A quadcopter's folding arm must click into its open and folded positions and stay there. Design the spring that does it, 200,000 a year, four to an aircraft, two of them in mirrored places. The arm ends in a plastic ring of 8 mm radius with two flat-bottomed V notches, 0.67 mm deep and 0.75 mm wide at the floor, whose flanks rise 40 degrees from the tangent. The rotor sits 57 mm from the pivot and twists the arm with up to 9 N mm; a hand should need no more than 5 N there. The spring mounts in the lower shell beside the ring, in a space 25 mm long along the tangent, 8 mm deep outward and 10 mm high, and the ring is lowered over it from above at assembly.

I lay a straight leaf along the ring's tangent, so that its nose retreats radially whichever way the arm swings. Acetal slides well on plastic and stands repeated bending, and a moulding includes the nose for nothing.

The leaf is 1.6 mm thick and 9 mm high, with 12.5 mm free. Its nose, 1.25 mm in radius, stands 0.85 mm inside the ring when free. Riding on the ring it strains 1.5 x 1.6 x 0.85 / 12.5² = 1.3%; in a notch more than 0.2 mm of bend remains, so the arm doesn't rattle. I estimate 56 to 216 N mm to leave a notch, at most 3.8 N at the rotor, still to be tested.

The nose ends in cones 1.8 mm high, on which the descending ring pushes it aside. A matching round heel locks the foot lengthwise in a keyhole slot. The piece is symmetrical about half its height, so turning it over serves the mirrored places.

The part in OpenSCAD (millimetres):

```openscad
/* Detent tongue. A straight leaf along the ring's tangent. The origin is the middle of its nose; the ring rides down over the nose's cone, and the heel keeps the leaf in its slot. */

$fn = 96;

// the free nose stands so far inside the ring
NOSE_R = 1.25;
NOSE_BITE = 0.85;
NOSE_CONE = 1.8;
TONGUE_T = 1.6;
TONGUE_H = 9;
TONGUE_LEN = 12.5;
TONGUE_FOOT = 5.5;
// from the nose
LEAF_X = NOSE_BITE - NOSE_R + 0.15 + TONGUE_T / 2;
HEEL_Y = -TONGUE_LEN - TONGUE_FOOT;

half = TONGUE_H / 2;

// An upright panel with rounded corners, widest at z = 0 and narrowing by the taper to both ends.
module leaf(x0, x1, y0, y1, radius, taper) {
    hull()
        for (x = [x0 + radius, x1 - radius], y = [y0 + radius, y1 - radius], side = [0, 1])
            translate([x, y, 0])
                mirror([0, 0, side])
                    cylinder(h = half, r1 = radius, r2 = radius - half * tan(taper));
}

module knob() {
    rotate_extrude()
        polygon([
            [0, -half],
            [0.2, -half],
            [NOSE_R - 0.03, NOSE_CONE - half],
            [NOSE_R, 0],
            [NOSE_R - 0.03, half - NOSE_CONE],
            [0.2, half],
            [0, half]
        ]);
}

union() {
    leaf(LEAF_X - TONGUE_T / 2, LEAF_X + TONGUE_T / 2, HEEL_Y, 0.9, radius = 0.6, taper = 0.55);
    knob();
    translate([LEAF_X, HEEL_Y, 0]) knob();
}
```
